- The visible shoulder of a robot's round base, and the floor of the slit through which its lidar looks out.
- Datum: base centre, y to the rear, z over the floor, mm.
- Rests on a metal deck at z 260, with M5 threads at (±165, −110) and (±70, 180).
- Top face at z 316, radius 240.5. It meets two removable side covers at z 305, radius about 242; their upper edges tuck 3 mm up inside it.
- Through it pass a 60 mm square lidar at (0, −192), four 20 mm posts at (±120, −92) and (±120, 132), and cables in a 120 × 36 way at (0, 135).
- Two small brackets stand on it at (±36, 203), each held by a 3.5 mm tapping screw.
- It must stay put when the side covers come off. Wiped with damp cloths.
- 2,000 a year.

A shallow white shell with deep supports and many openings suits one ABS moulding with a 3 mm wall, drawn straight up.

The deck lies 56 mm under the visible face, so I reach down to it with four wells, 18 mm across at the foot. Each has a 3 mm floor that the M5 screw clamps on the deck. The screws go in from above, which leaves this part in place when the side covers are removed. The wells widen upward inside, so their cores pull out.

At the rim the wall is thinned to 1.4 mm over the last 3 mm, and the side covers tuck in behind it. The seam stays closed without screws there, and a cover drops free once it is lowered. The post holes and the lidar opening leave 1 mm all round. Two bosses under the top face take the brackets' tapping screws.

The part in FreeCAD (millimetres):

```python
"""Drum top. The slit's floor. It stays on the deck when the drum's halves come off."""

import math
import FreeCAD as App
import Part
from FreeCAD import Vector

WALL = 3
SEAM = 0.3  # between two fixed covers
DRAFT, PIN_DRAFT = 0.75, 0.55
BOSS_D, PILOT_D = 7.5, 2.8  # for 3.5 mm tapping screws
CLEAR = {3: 3.4, 3.5: 4, 4: 4.5, 4.2: 4.6, 5: 5.5, 6: 6.6, 8: 9}  # clearance holes
DRUM_R, SKIRT_Z = 250, 50
CREASE_R, CREASE_Z = 247.5, 262
SHOULDER_R, DRUM_TOP, DRUM_EDGE_R = 240.5, 316, 7
LID_Z = 305  # the seam under the drum's top
LAP, LAP_T = 3, 1.4  # the drum's halves tuck under its top, and lap each other at the flanks
WELLS = [(-165, -110), (165, -110), (-70, 180), (70, 180)]  # screw wells in the drum's top
WELL_D = 18
TRUNK_Y, TRUNK_W, TRUNK_L = 135, 36, 120  # cable and air way behind the slit
SERVICE_Y = 218
SERVICE_SCREW_X = 36
NECK_FOOT_Y, NECK_FOOT_L = SERVICE_Y - 15, 12
NECK_FEET = [(s * SERVICE_SCREW_X, NECK_FOOT_Y) for s in (-1, 1)]  # bosses for the neck's brackets
DECK_Z = 256
DECK_T = 4
DECK_TOP = DECK_Z + DECK_T
SLIT_POSTS = [(x, y) for x in (-120, 120) for y in (-92, 132)]
SLIT_POST_D = 20
LIDAR_Y = -192
LIDAR_W = 60
UP = Vector(0, 0, 1)
DOWN = Vector(0, 0, -1)


def slope(degrees):
    return math.tan(math.radians(degrees))


def bosses(places, d, length):
    """Drafted bosses, each from its tip back to the wall."""
    return [Part.makeCone(d / 2, d / 2 + length * slope(DRAFT), length, p, UP) for p in places]


def bores(places, d, depth):
    return [Part.makeCylinder(d / 2, depth, p, UP) for p in places]


def pilots(places, d, depth):
    """Cored holes, which narrow toward their floor."""
    return [Part.makeCone(d / 2 + 0.05, d / 2 + 0.05 - depth * slope(PIN_DRAFT), depth, p, DOWN) for p in places]


def turned(*points):
    """A half section (radius, z), revolved about z."""
    corners = [Vector(r, 0, z) for r, z in points]
    section = Part.Face(Part.makePolygon(corners + corners[:1]))
    return section.revolve(Vector(0, 0, 0), UP, 360)


def drum_body(inset=0):
    """The solid under the drum's outer face, or so far inside it."""
    z = DRUM_TOP - inset
    body = turned((0, SKIRT_Z), (DRUM_R - inset, SKIRT_Z), (CREASE_R - inset, CREASE_Z), (SHOULDER_R - inset, z), (0, z))
    rim = [e for e in body.Edges if isinstance(e.Curve, Part.Circle) and abs(e.CenterOfMass.z - z) < 0.01]
    return body.makeFillet(DRUM_EDGE_R - inset, rim)


def drum_r(z):
    """The radius of the drum's outer face."""
    (r0, z0), (r1, z1) = ((DRUM_R, SKIRT_Z), (CREASE_R, CREASE_Z)) if z < CREASE_Z else ((CREASE_R, CREASE_Z), (SHOULDER_R, DRUM_TOP))
    return r0 + (r1 - r0) * (z - z0) / (z1 - z0)


def rounded_block(x, y, z, width, height, r):
    """A square block with round upright edges, centred on x and y."""
    block = Part.makeBox(width, width, height, Vector(x - width / 2, y - width / 2, z))
    return block.makeFillet(r, [e for e in block.Edges if e.BoundBox.ZLength > height / 2])


def slot(x, y, z, length, width, height):
    """A slot along x, centred on x and y."""
    r = width / 2
    left, right = x - length / 2 + r, x + length / 2 - r
    a, b = Vector(left, y - r, z), Vector(right, y - r, z)
    c, d = Vector(right, y + r, z), Vector(left, y + r, z)
    outline = Part.Wire([
        Part.LineSegment(a, b).toShape(),
        Part.Arc(b, Vector(right + r, y, z), c).toShape(),
        Part.LineSegment(c, d).toShape(),
        Part.Arc(d, Vector(left - r, y, z), a).toShape(),
    ])
    return Part.Face(outline).extrude(Vector(0, 0, height))


tuck = LID_Z + LAP + SEAM
top = drum_body().cut(drum_body(WALL))
top = top.common(Part.makeBox(2 * DRUM_R, 2 * DRUM_R, DRUM_TOP - LID_Z, Vector(-DRUM_R, -DRUM_R, LID_Z + SEAM)))
top = top.cut(turned((0, LID_Z), (drum_r(LID_Z) - LAP_T, LID_Z), (drum_r(tuck) - LAP_T, tuck), (0, tuck)))

depth = DRUM_TOP - DECK_TOP
added = bosses([Vector(x, y, DECK_TOP) for x, y in WELLS], WELL_D, depth - 1)  # wells that stand on the deck
added += bosses([Vector(x, y, DRUM_TOP - NECK_FOOT_L) for x, y in NECK_FEET], BOSS_D, NECK_FOOT_L - 2)
top = top.fuse(added).removeSplitter()

wells = [
    Part.makeCone(WELL_D / 2 - 2.5, WELL_D / 2 - 2.5 + depth * slope(1), depth, Vector(x, y, DECK_TOP + WALL), UP)
    for x, y in WELLS
]
top = top.cut(wells)
top = top.cut(bores([Vector(x, y, DECK_TOP) for x, y in WELLS], CLEAR[5], WALL))
top = top.cut(pilots([Vector(x, y, DRUM_TOP) for x, y in NECK_FEET], PILOT_D, NECK_FOOT_L))

floor = DRUM_TOP - WALL
openings = [rounded_block(0, LIDAR_Y, floor, LIDAR_W + 2, WALL, 4)]
openings += bores([Vector(x, y, floor) for x, y in SLIT_POSTS], SLIT_POST_D + 2, WALL)
openings.append(slot(0, TRUNK_Y, floor, TRUNK_L, TRUNK_W, WALL))
top = top.cut(openings)

result = top.removeSplitter()
Part.show(result)
```
